- Carries the top of one front suspension damper in the welded steel frame of a small delivery vehicle.
- Datum: the middle of the gap between two parallel cross tubes, at the height of their centres.
- The cross tubes are 40 mm square. Their facing walls are 160 mm apart, and the part bridges them.
- Two lug plates, each 5 mm thick and 30 mm wide, are welded under its middle with 20 mm between them. The damper's eye sits 50 mm below the datum.
- At full bump the damper pushes with 4 kN, upward and leaning 21 degrees sideways, square to the part's length.
- A flat deck lies on the cross tubes, 20 mm above the datum, and nothing may rise past it.
- Road spray reaches it from below.
- 100 a year.

The damper leans, so this short beam is bent in two directions and twisted as well. A closed section suits that, and I take square tube, 40 x 40 x 2 in S355. Its top then lies flush with the cross tubes under the deck, and its flat underside takes the lugs' welds.

Treated as simply supported over 160 mm, the upright 3.7 kN gives 150 N m and the sideways 1.4 kN gives 57 N m. With a section modulus near 3.5 cm3 that is 43 and 16 MPa, about 60 MPa at the worst corner. The sideways force acts 50 mm below the centre, and the closed tube takes the resulting 72 N m of twist at about 6 MPa.

The ends are sawn square at 160 mm, so they butt on the cross tubes and are welded all round. The welds on top are then ground flush, so that the deck lies flat. There are no holes. It is powder coated with the finished frame, which also covers the welds.

CAD program (OpenSCAD, mm):

```openscad
// Damper beam. It runs along z from the centre of one end, with -y up; the brief's datum is at z = 80.

$fn = 96;

TUBE = 40;
TUBE_WALL = 2;
TUBE_R = 4;
BULKHEAD_HALF = 100;

length = 2 * BULKHEAD_HALF - TUBE;
eps = 0.01;

module rounded_square(size, r) {
    offset(r = r)
        square(size - 2 * r, center = true);
}

module box_section(size = TUBE, wall = TUBE_WALL, r = TUBE_R) {
    difference() {
        rounded_square(size, r);
        rounded_square(size - 2 * wall, r - wall);
    }
}

linear_extrude(height = length)
    box_section();
```
